- Reaches from a gripper's jaw to the work and carries a soft pad.
- Datum: the jaw's seat (z 0) and its outer end (x 0); x is negative toward the work.
- Jaw seat: 31.4 mm long, 14.5 mm wide; M4 threads at x −6.8 and −26.8, each with a 6 mm sleeve standing out 1.9 mm. Screw heads are 7 mm across and can only be driven from the finger's tip side.
- Pad: 23 × 13 × 5 mm, back rounded to R18.5, held by one M3 × 14 screw whose head bears 2.4 mm below the gripping face. That face lies at x −16.4, centred at z 48.75.
- The work may reach down to z 20, so nothing above that may pass x −16.4.
- Load: 208 N outward on the pad, two million times.
- Coolant and chips.
- 800 a year.

The outer screw lies right under the upright shank. To reach it, a 7.4 mm hole runs down the finger from its tip, and this hole notches the 13 × 7.5 mm shank to a section modulus of 66 mm³.

A heel 11.5 mm thick supports the shank up to z 17.5. Just above it the stress is 208 × 31 / 66 = 98 MPa; without the heel it would be 129 MPa at the foot. The notch may double it locally. Anodised 7075 endures about 150 MPa, so I take 42CrMo4, tempered to 30 HRC and nickel-plated against coolant. The hole is drilled before the bar is profiled, while the drill still has metal all round.

The head is 14.5 mm thick, with an R18.5 seat that leaves the pad 1.9 mm proud. The pad's screw crosses the long hole and threads into the outer 3.1 mm of wall. The pad must therefore come off before the finger.

The part in CadQuery (millimetres):

```python
"""Parallel finger."""

import cadquery as cq

M3 = (3, 0.5)
M4 = (4, 0.7)
CLEAR = {M3: 3.4, M4: 4.5}
SLEEVE_D = 6
SLEEVE_L = 4
SLEEVE_SEAT = SLEEVE_D + 0.03
JAW2_OUT = 41
JAW2_SCREWS = (14.2, 34.2)
FINGER2_L, FINGER2_W, FOOT2_L, HEEL2 = 62, 13, 32.7, (11.5, 17.5)
FOOT_T, SHANK_T, HEAD_T, HEAD_L, TIP_BEVEL, KEY_HOLE = 7.5, 7.5, 14.5, 26.5, 5, 7.4
FINGER_R = 1.7  # the cutter rounds the inside corners
PAD_T = 5
PAD_R = 18.5
PAD_PROUD = 1.9

FINGER2_SCREWS = [x - JAW2_OUT for x in JAW2_SCREWS]
length = FINGER2_L
width = FINGER2_W
foot = FOOT2_L
screws = FINGER2_SCREWS
heel = HEEL2

head = length - HEAD_L
root = [(-heel[0], FOOT_T), (-heel[0], heel[1]), (-SHANK_T, heel[1])]
flank = [(0, 0), (-foot, 0), (-foot, FOOT_T), *root, (-SHANK_T, head), (-HEAD_T, head), (-HEAD_T, length), (-TIP_BEVEL, length), (0, length - TIP_BEVEL)]
inside = [root[0], root[2], (-SHANK_T, head)]
middle = length - HEAD_L / 2

part = (
    cq.Workplane("XZ", origin=(0, width / 2, 0))
    .polyline(flank)
    .close()
    .extrude(width)
    .edges("|Y")
    .filter(lambda e: any(abs(e.Center().x - x) < 0.01 and abs(e.Center().z - z) < 0.01 for x, z in inside))
    .fillet(FINGER_R)
)

# round seat for the pad
pad = (
    cq.Workplane("XZ", origin=(PAD_T - PAD_PROUD - HEAD_T - PAD_R, width / 2, middle))
    .circle(PAD_R)
    .extrude(width)
)
part = part.cut(pad)

# key hole from the tip, and the foot screws
key = cq.Workplane("XY", origin=(screws[1], 0, FOOT_T)).circle(KEY_HOLE / 2).extrude(length - FOOT_T)
under = cq.Workplane("XY").pushPoints([(x, 0) for x in screws]).circle(CLEAR[M4] / 2).extrude(FOOT_T)
part = part.cut(key).cut(under)

# sleeve seats with a lead-in
r = SLEEVE_SEAT / 2
depth = SLEEVE_L / 2 + 0.1
seat = (
    cq.Workplane("XZ")
    .polyline([(0, 0), (0, depth), (r, depth), (r, 0.3), (r + 0.3, 0)])
    .close()
    .revolve(360, (0, 0, 0), (0, 1, 0))
)
for x in screws:
    part = part.cut(seat.translate((x, 0, 0)))

# pad screw: thread in front, clearance behind
thread = cq.Workplane("YZ", origin=(0, 0, middle)).circle(M3[0] / 2).extrude(-HEAD_T)
clearance = cq.Workplane("YZ", origin=(-HEAD_T, 0, middle)).circle(CLEAR[M3] / 2).extrude(HEAD_T + screws[1])
part = part.cut(thread).cut(clearance)

result = part
```
